At the bottom of a floor-standing bath mixer, this piece ties the tubular column to its floor bracket. Heights are from the bracket's top face.
- Bracket: M39 x 1.5 internal thread, 12 mm deep, with an M5 lock screw bearing radially 6 mm down.
- Column: brass tube, 38.4 mm bore, 41.4 mm outside at its end, which stands 1.5 mm above the bracket; permanent joint that must not soften the tube.
- Before the bracket goes on, an O-ring of 41.6 mm inside diameter passes over this piece from below and must not be cut.
- Two hoses pass through: 30.6 mm opening.
- Worst load: 131 N·m bending with 39 N·m twist.
- Hidden, but damp. 5,000 a year.

The whole column's bending passes through this piece, so the section behind the thread settles it. With a 31.5 mm bore for the hoses and a 37.1 mm relief, 131.3 N·m / 2,408 mm³ = 55 MPa, which turned CW617N brass carries easily. The relief's root is rounded to 1 mm radius.

Inside the tube a 38.2 mm spigot is soft soldered over 35 mm. Spread along that length, the bending presses on the joint with about 17 MPa at its ends.

The flange is 41.4 mm across, like the tube's end, so both thread and flange slip through the O-ring. Its edge is broken by only 0.2 mm, because the seat outside an M39 thread is already narrow. If that seat carried all the bending it would see about 107 MPa; the locked thread shares it. The piece stays unplated, since the cover hides it.

CAD program (FreeCAD, mm):

```python
"""Foot. The column's lower sleeve; z = 0 bears on the bracket. Thread and flange pass freely through the cover's O-ring."""

import math

import FreeCAD as App
import Part
from FreeCAD import Vector

M39 = 39
WIDE_RELIEF = 2.5
WIDE_RELIEF_DEPTH = 1.9
RELIEF_R = 1
COLUMN_D, COLUMN_WALL = 42.4, 2  # 1 1/4 inch pipe size
TAPER_D = 41.4
FOOT_EDGE = 0.2
SLEEVE_D, SLEEVE_BORE = COLUMN_D - 2 * COLUMN_WALL - 0.2, 31.5
FOOT_LAP = 35
FOOT_FLANGE = 1.5
HUB_Z = 4
HUB_TOP = 16


def turned(*profile):
    """A round solid about z from a closed row of (diameter, z)."""
    points = [Vector(d / 2, 0, z) for d, z in profile]
    wire = Part.makePolygon(points + points[:1])
    return Part.Face(wire).revolve(Vector(0, 0, 0), Vector(0, 0, 1), 360)


def round_relief(root_d, z, width):
    """What an outside groove with a round root takes away, from z upward, behind a thread that carries bending."""
    root, top = root_d / 2, z + width
    mid = RELIEF_R * (1 - math.sqrt(0.5))
    p1 = Vector(root + 6, 0, z)
    p2 = Vector(root + RELIEF_R, 0, z)
    p3 = Vector(root, 0, z + RELIEF_R)
    p4 = Vector(root, 0, top - RELIEF_R)
    p5 = Vector(root + RELIEF_R, 0, top)
    p6 = Vector(root + 6, 0, top)
    wire = Part.Wire([
        Part.LineSegment(p1, p2).toShape(),
        Part.Arc(p2, Vector(root + mid, 0, z + mid), p3).toShape(),
        Part.LineSegment(p3, p4).toShape(),
        Part.Arc(p4, Vector(root + mid, 0, top - mid), p5).toShape(),
        Part.LineSegment(p5, p6).toShape(),
        Part.LineSegment(p6, p1).toShape(),
    ])
    return Part.Face(wire).revolve(Vector(0, 0, 0), Vector(0, 0, 1), 360)


FOOT_END = HUB_Z - HUB_TOP
FOOT = [(M39 - 2, FOOT_END), (M39, FOOT_END + 1), (M39, 0), (TAPER_D - 2 * FOOT_EDGE, 0), (TAPER_D, FOOT_EDGE), (TAPER_D, FOOT_FLANGE),
        (SLEEVE_D, FOOT_FLANGE), (SLEEVE_D, FOOT_FLANGE + FOOT_LAP)]

result = turned((SLEEVE_BORE, FOOT_END), *FOOT, (SLEEVE_BORE, FOOT_FLANGE + FOOT_LAP)).cut(
    round_relief(M39 - WIDE_RELIEF_DEPTH, -WIDE_RELIEF, WIDE_RELIEF)
)
Part.show(result)
```
